- Stops the filling hole of a robot vacuum's water tank, and must not get lost when open.
- Datum: floor of a shallow recess in the tank's top, at the filling hole's centre.
- Filling hole: a slot with round ends, 20 x 9 mm, through a 1.8 mm wall.
- A second hole, 3 mm in diameter, lies 17 mm away along the slot's length.
- Recess: 46 x 17 mm with round ends, 0.6 mm deep, its centre 1 mm towards the small hole.
- Free depth under the wall: 24 mm.
- The water stands at most 30 mm deep; the tank is carried and tipped while full.
- Opened with one wet finger, several times a week.
- Tap water with mild detergent. 50,000 a year.

Sealing, tether and grip can all be one piece if the material stretches, so I choose silicone, pressed and cured in a mould.

The stopper is 20.6 x 9.6 mm, 0.3 mm larger than the hole on each side, and 5.8 mm deep. It is hollow from below, so its walls give way as it goes in, and a 1.8 mm chamfer leads it.

The head is 35 x 15 mm and 2.5 mm thick, and covers both holes. At the end away from the tether, a ridge 11 mm long and 0.9 mm high gives a wet finger something to pull.

The tether is a 3.1 mm shank with a 4 mm barb under the wall. A thin tail goes through the small hole first and draws the barb after it. The tail ends 9 mm under the wall, well inside the free depth. Silicone is soft enough to strip the barb from the mould without a slide.

The model, in build123d:

```python
"""Fill plug. The brief's datum, the recess floor at the filling hole's centre, lies at (-176, -1, 33.9); z points up, and y along the slot towards the small hole."""

import functools
from build123d import *

TANK_Z = 34.5
TANK_WALL = 1.8
PLUG_GRIP = (11, 1.6, 0.9)
PLUG_X = -176
PLUG_Y = (-14, 21)
PLUG_W = 15
PLUG_T = 2.5
FILLER = (9, 20)
FILLER_Y = -1
TETHER_Y = 16


def rect(x0, x1, y0, y1, r=0):
    with BuildSketch() as outline:
        with Locations(((x0 + x1) / 2, (y0 + y1) / 2)):
            RectangleRounded(abs(x1 - x0), abs(y1 - y0), r) if r else Rectangle(abs(x1 - x0), abs(y1 - y0))
    return outline.sketch


def oblong(at, length, width, turn=90):
    with BuildSketch() as outline:
        with Locations(at):
            SlotOverall(length, width, rotation=turn)
    return outline.sketch


def poly(points, r=0):
    """With r all its corners are rounded; a corner (x, y, radius) is rounded alone."""
    corners = [p[:2] for p in points]
    clockwise = sum(a[0] * b[1] - a[1] * b[0] for a, b in zip(corners, [*corners[1:], corners[0]])) < 0
    with BuildSketch() as outline:
        Polygon(*(corners[::-1] if clockwise else corners), align=None)
        if r:
            fillet(outline.vertices(), r)
        for x, y, radius in (p for p in points if len(p) > 2):
            fillet(outline.vertices().sort_by_distance((x, y, 0))[0], radius)
    return outline.sketch


def prism(outline, z0, z1, draft=0):
    """The outline at z0, drawn to z1; with draft it narrows on the way."""
    solid = Solid.extrude(Pos(0, 0, z0) * outline.faces()[0], (0, 0, z1 - z0))
    sides = [f for f in solid.faces() if f.bounding_box().size.Z > abs(z1 - z0) / 2]
    return solid.draft(sides, Plane((0, 0, z0), z_dir=(0, 0, z1 - z0)), draft) if draft else solid


def turned(points):
    """A profile of (r, z), revolved about z."""
    return Solid.revolve(Plane.XZ * poly(points).faces()[0], 360, Axis.Z)


PLUG_Z = TANK_Z - 0.6


@functools.cache
def make_fill_plug():
    (y0, y1), under = PLUG_Y, PLUG_Z - TANK_WALL
    with BuildPart() as plug:
        add(prism(oblong((PLUG_X, (y0 + y1) / 2), y1 - y0, PLUG_W) + rect(PLUG_X - PLUG_W / 2, PLUG_X + PLUG_W / 2, y0, 0, 1.5), PLUG_Z, PLUG_Z + PLUG_T))
        fillet(plug.faces().sort_by(Axis.Z)[-1].edges(), 0.6)
        add(prism(oblong((PLUG_X, y0 + 0.7 + PLUG_GRIP[1] / 2), *PLUG_GRIP[:2], 0), PLUG_Z + PLUG_T, PLUG_Z + PLUG_T + PLUG_GRIP[2], 15))  # finger ridge
        add(prism(oblong((PLUG_X, FILLER_Y), FILLER[1] + 0.6, FILLER[0] + 0.6), PLUG_Z, under - 4))
        chamfer(plug.faces().sort_by(Axis.Z)[0].edges(), 1.8)
        add(Pos(PLUG_X, TETHER_Y, 0) * turned([(0, PLUG_Z), (1.55, PLUG_Z), (1.55, under), (2, under - 0.3), (1, under - 3), (0.9, under - 9), (0, under - 9)]))  # tether
        add(prism(oblong((PLUG_X, FILLER_Y), FILLER[1] - 5, FILLER[0] - 5), under - 4, PLUG_Z - 0.5, 2), mode=Mode.SUBTRACT)
    return plug.part


result = make_fill_plug()
```
